A drone's propeller has two blades that hinge for transport. This part carries them on the motor, together with a 4 mm plate above the blades.

- Motor face: four M4 screws on a 30 mm circle, round a 16 mm pilot that stands 3 mm high. Beyond a radius of 22 mm the motor's top lies 2 mm lower.
- Blade pivots: 40 mm either side of the axis.
- Blade eye: 40 mm across and 9.3 mm thick, with a 1 mm washer on each face and 0.7 mm for a spring washer.
- Pivot bolts: 8 mm shoulder, 20 mm long, head 13 x 5.5 mm, nut on top.
- Each blade pulls 4.2 kN at 4500 rpm.
- A bolt must not be able to fall out, even if its nut is lost.
- Yearly need: 1,200.

A bolt held at one end only would bend under 4.2 kN, so each shoulder is held below by this hub and above by the plate. The hub's 39 mm centre block rises 12 mm to set the gap: 9.3 + 2 + 0.7. It also clears the blade eyes by 0.5 mm.

The arms below the blades are 8 mm thick and 26 mm wide. The heads are let in 4 mm from underneath, which leaves 4 mm of reamed seat. Just over half the pull, 2.2 kN, on 4 x 8 mm is 69 MPa, which 6061-T6 bears. The heads then hang 0.5 mm above the motor, so a bolt without its nut stays in.

Seats, pilot bore and gap must run true to each other. I mill them all from above in one clamping, then turn the part over only to face it and let in the heads.

CAD program (build123d, mm):

```python
"""Prop hub. Each blade bolt's shoulder stands in reamed seats of hub and plate, with its head trapped over the motor and a lock nut on top. The motor's face lies at z = 97.

A blade pulls 4.2 kN at 4500 rpm: 70 MPa on the seats, 240 MPa of bending in the shoulder, and nothing across the thread."""

import math
from collections import namedtuple
from build123d import *

Z = Vector(0, 0, 1)
SIDES = (1, -1)
PITCH = {3: 0.5, 4: 0.7, 5: 0.8, 6: 1.0, 12: 1.5, 18: 1.5, 20: 1.5}  # fine from M12 on
Bore = namedtuple("Bore", "at along d depth tap", defaults=(0,))  # tap: length of thread, d being its major size


def ring_of(radius, count, start=0):
    turns = [math.radians(start + 360 * k / count) for k in range(count)]
    return [(radius * math.cos(t), radius * math.sin(t)) for t in turns]


BELL_TOP = 97
BLADE_AT = 40
BLADE_T = 9.3
BLADE_PIN = 8
BLADE_SHOULDER = 20
BLADE_HEAD = (13, 5.5)
HUB_FLOOR, HUB_BLOCK_D, HUB_L, HUB_W, HUB_SCREW_R, HUB_PLATE_T, WASHER_T, WAVE_GAP = 105, 39, 104, 26, 15, 4, 1, 0.7
HUB_TOP = HUB_FLOOR + BLADE_T + 2 * WASHER_T + WAVE_GAP
BLADE_SEAT = HUB_TOP + HUB_PLATE_T - BLADE_SHOULDER


def outline(points, plane=Plane.XY):
    """A closed outline through (x, y) or (x, y, corner radius)."""
    corners = []
    for before, here, after in zip(points[-1:] + points, points, points[1:] + points[:1]):
        p, radius = Vector(*here[:2]), here[2] if len(here) > 2 else 0
        a, b = (Vector(*before[:2]) - p).normalized(), (Vector(*after[:2]) - p).normalized()
        half = math.acos(max(-1, min(1, a.dot(b)))) / 2
        reach, rise = radius / math.tan(half), radius / math.sin(half) - radius
        corners.append([p + a * reach, p + (a + b).normalized() * rise, p + b * reach] if radius else [p])
    with BuildSketch(plane) as sketch:
        with BuildLine():
            for corner, following in zip(corners, corners[1:] + corners[:1]):
                if len(corner) == 3:
                    ThreePointArc(*corner)
                if (following[0] - corner[-1]).length > 1e-6:
                    Line(corner[-1], following[0])
        make_face()
    return sketch.sketch


def level(z):
    return Plane.XY.offset(z)


def turned(profile, mode=Mode.ADD, plane=Plane.XY):
    """Revolves (radius, height) points about the plane's normal."""
    side = Plane(plane.origin, x_dir=plane.x_dir, z_dir=-plane.y_dir)
    revolve(outline(profile, side), Axis(plane.origin, plane.z_dir), mode=mode)


def rod(at, along, d, length, mode=Mode.ADD):
    with Locations(Plane(at, z_dir=along)):
        Cylinder(d / 2, length, align=(Align.CENTER, Align.CENTER, Align.MIN), mode=mode)


def drilled(bores):
    for bore in bores:
        core = (bore.d - PITCH[bore.d]) / 2 if bore.tap else bore.d / 2
        if 0 < bore.tap < bore.depth:
            profile = [(0, 0), (bore.d / 2, 0), (bore.d / 2, bore.tap), (core, bore.tap), (core, bore.depth), (0, bore.depth + 0.6 * core)]
            turned(profile, Mode.SUBTRACT, Plane(bore.at, z_dir=bore.along))
        else:
            rod(bore.at, bore.along, bore.d, bore.depth, Mode.SUBTRACT)


HUB_SCREWS = ring_of(HUB_SCREW_R, 4, 45)


def hub_plan():
    with BuildSketch() as sketch:
        SlotOverall(HUB_L, HUB_W)
        Circle(HUB_BLOCK_D / 2 + 1)
        fillet([v for v in sketch.vertices() if abs(v.X) < HUB_BLOCK_D / 2 and abs(v.Y) > 1], 8)
    return sketch.sketch


HUB_FITS = [*[Bore((s * BLADE_AT, 0, HUB_FLOOR), -Z, BLADE_PIN, HUB_FLOOR - BELL_TOP) for s in SIDES], Bore((0, 0, HUB_TOP), -Z, 16, HUB_TOP - BELL_TOP)]
HUB_BORES = [*[Bore((x, y, HUB_TOP), -Z, 4.5, HUB_TOP - BELL_TOP) for x, y in HUB_SCREWS], *HUB_FITS]
HUB_COUNTERBORES = [Bore((s * BLADE_AT, 0, BELL_TOP), Z, BLADE_HEAD[0] + 1, BLADE_SEAT - BELL_TOP) for s in SIDES]

with BuildPart() as part:
    with BuildSketch(level(BELL_TOP)):
        add(hub_plan())
    extrude(amount=HUB_FLOOR - BELL_TOP)
    rod((0, 0, HUB_FLOOR), Z, HUB_BLOCK_D, HUB_TOP - HUB_FLOOR)
    drilled(HUB_BORES + HUB_COUNTERBORES)

result = part.part
```
